Inside the hollow root of a silicone gripper finger, this piece clamps the root against a socket roof and lets air at -0.5 to +1 bar through to the chamber below. Sizes run outward from the finger's gripping face and up from the socket mouth: the root's D-shaped cavity spans 1.0 to 18.3 mm, is 17.2 wide with 2.5 corners and a half-elliptic back 10.3 deep, and starts at 1.5; below 4.6 its wall on the gripping side slopes in, from 1.0 to 2.8 mm out at the bottom; the roof is at 12.5. Over the cavity lies a silicone lip, 2.5 thick with a 14.5 × 14.4 opening, which the piece must pass on assembly and then squeeze by a fifth. An M3 screw comes down at 9.4 mm, ends at height 6.5 and is ringed by a 4 × 1.5 O-ring against the roof, while air arrives from a roof slot 2.4 to 5.1 mm out and 11 long. Pressure pulls with 36 N; make 600 a year.

The squeeze of two seals hangs on a few heights here, so I mill the plug from aluminium 6061-T6 bar and cut land, shoulder and seal seat from one zero.

The body fills the D and ends in a shoulder at 10.5 mm. A Ø10 land rises 2.0 mm above it and stops on the roof. The 2.5 mm lip is then squeezed by a fifth, however hard the screw is pulled. The O-ring seat, Ø7.2 and 1.2 mm deep, does the same for the 1.5 mm cord.

The nose tapers at 30 degrees to 13.7 × 13.6 mm, smaller than the lip's opening, so a straight push spreads the lip.

The M3 thread runs 7 mm below the land, and the screw ends at 6 mm. The hole is blind, with 1.75 mm left under the drill point, so no air escapes along the thread. Two Ø3 air holes pass just beside the land, where the roof slot feeds them.

The model, in CadQuery:

```python
"""Root plug. Sits in the cuff, under the lip. Its land meets the socket roof when the lip and the screw seal are squeezed by a fifth."""

import math
import cadquery as cq

CROWN = 1.2  # the back of the D is half an ellipse, this much deeper than half wide
SCREW_X = 9.4
CUFF = (-0.6, 19.9, 20.4, 1.5)
POCKET_H = 12.5
SQUEEZE = 0.2  # of every seal
SEAT_PLAY = 0.1  # a side, round the screw seal
CUFF_WALL = 1.6
LIP_T = 2.5
PLUG_BOTTOM = 1.5
PLUG_CORNER = 2.5
PLUG_NOSE = 1.8  # a side: the nose is smaller than the lip's opening, and spreads the lip as it goes in
NOSE_ANGLE = 30
LAND_D = 10  # leaves the lip room to bulge, and the air a way round
AIR_HOLE_D = 3
AIR_HOLE_AT = (4.9, 4.7)  # out from the gripping face, and to each side
PLUG_THREAD = (3, 0.5, 7)  # diameter, pitch, depth under the land
PLUG_DRILL = (2.5, 8.5)  # diameter, depth: blind, so that no air passes along the thread
SCREW_SEAL = (4, 1.5)
EDGE_BREAK = 0.3
DRILL_POINT = 118
LAND_H = LIP_T * (1 - SQUEEZE)
SCREW_SEAT_D = SCREW_SEAL[0] + 2 * (SCREW_SEAL[1] + SEAT_PLAY)
SCREW_SEAT_DEPTH = SCREW_SEAL[1] * (1 - SQUEEZE)
PLUG = (CUFF[0] + CUFF_WALL, CUFF[1] - CUFF_WALL, CUFF[2] - 2 * CUFF_WALL, PLUG_CORNER)
NOSE_H = PLUG_NOSE / math.tan(math.radians(NOSE_ANGLE))
AIR_HOLES = [(AIR_HOLE_AT[0], side * AIR_HOLE_AT[1]) for side in (1, -1)]


def plug_body(top):
    """The D of the root plug with its tapered nose, up to this height."""
    inner, outer, width, corner = PLUG
    half = width / 2
    spring = outer - CROWN * half
    return (
        cq.Workplane("XY", origin=(0, 0, PLUG_BOTTOM))
        .moveTo(spring, -half)
        .ellipseArc(CROWN * half, half, -90, 90)
        .lineTo(inner + corner, half)
        .tangentArcPoint((-corner, -corner))
        .lineTo(inner, corner - half)
        .tangentArcPoint((corner, -corner))
        .close()
        .extrude(top - PLUG_BOTTOM)
        .faces("<Z")
        .edges()
        .chamfer(NOSE_H, PLUG_NOSE)
    )


def drill_point(diameter):
    return diameter / 2 / math.tan(math.radians(DRILL_POINT / 2))


def drilled(diameter, depth):
    """A blind hole down from z = 0, with the drill's point under it."""
    return (
        cq.Workplane("XZ")
        .polyline([(0, 0), (0, -depth - drill_point(diameter)), (diameter / 2, -depth), (diameter / 2, 0)])
        .close()
        .revolve(360, (0, 0), (0, 1))
    )


shoulder = POCKET_H - LAND_H
land = cq.Workplane("XY", origin=(SCREW_X, 0, shoulder)).circle(LAND_D / 2).extrude(LAND_H)
plug = plug_body(shoulder).union(land)

# air holes
plug = (
    plug.faces("<Z")
    .workplane(origin=(0, 0, PLUG_BOTTOM))
    .pushPoints(AIR_HOLES)
    .cskHole(AIR_HOLE_D, AIR_HOLE_D + 2 * EDGE_BREAK, 90, depth=shoulder - PLUG_BOTTOM)
)

# thread of the finger screw, under the seat of its seal
plug = (
    plug.faces(">Z")
    .workplane(origin=(SCREW_X, 0, POCKET_H))
    .cboreHole(PLUG_THREAD[0], SCREW_SEAT_D, SCREW_SEAT_DEPTH, depth=PLUG_THREAD[2])
    .cut(drilled(*PLUG_DRILL).translate((SCREW_X, 0, POCKET_H)))
)

result = plug
```
